A safety laser scanner stands in an open recess at the corner of a vehicle's body. The floor of that recess is only 1.5 mm sheet, 5052 aluminium, part of a welded and painted shell. The scanner needs a firm, flat seat on it that keeps its aim.

The scanner's foot measures 84 x 144 mm and is 5 mm thick. Four M5 x 12 screws go down through it, at ±30 and ±62 mm from its axis. The unit weighs 670 g and is 76 mm high; the deck's underside is 90 mm above the recess floor. The inner wall stands 80 mm from the scanner's axis.

Rain and road vibration all year. It must be possible to change the scanner from above without reaching underneath. Two per vehicle make 100 a year.

Sheet of 1.5 mm holds barely two turns of an M5 thread and would flex under a vibrating scanner. Nuts underneath are ruled out, so the threads have to be in the seat itself.

Below the foot 7 mm of screw remain. A plate 8 mm thick takes all of that, 1.4 diameters of thread, and the screws don't touch the floor. The height allows it: 8 + 76 = 84 mm, which leaves 6 mm under the deck.

I choose 5052, the floor's own alloy, so the plate can be TIG-welded on and painted with the shell. At 90 x 150 mm it stands 3 mm proud of the scanner's foot all round, and the corners have an 8 mm radius. Its edge stays 35 mm from the inner wall, room enough for the torch.

Laser cutting gives the outline; four holes are drilled and tapped M5.

The model, in build123d:

```python
"""Scanner pad."""

from build123d import *

SCANNER_SCREWS = [(x, y) for x in (-30, 30) for y in (-62, 62)]
SCANNER_PAD = (90, 150, 8)
BASE = (Align.CENTER, Align.CENTER, Align.MIN)


def rod(d, z0, z1, at=((0, 0),), plane=Plane.XY, mode=Mode.ADD):
    with Locations(*[plane * Pos(*p, z0) for p in at]):
        Cylinder(d / 2, z1 - z0, align=BASE, mode=mode)


def drill(d, z0, z1, at=((0, 0),), plane=Plane.XY):
    rod(d, z0, z1, at, plane, Mode.SUBTRACT)


with BuildPart() as pad:
    with BuildSketch():
        RectangleRounded(*SCANNER_PAD[:2], 8)
    extrude(amount=SCANNER_PAD[2])
    drill(5, 0, SCANNER_PAD[2], SCANNER_SCREWS)

result = pad.part
```
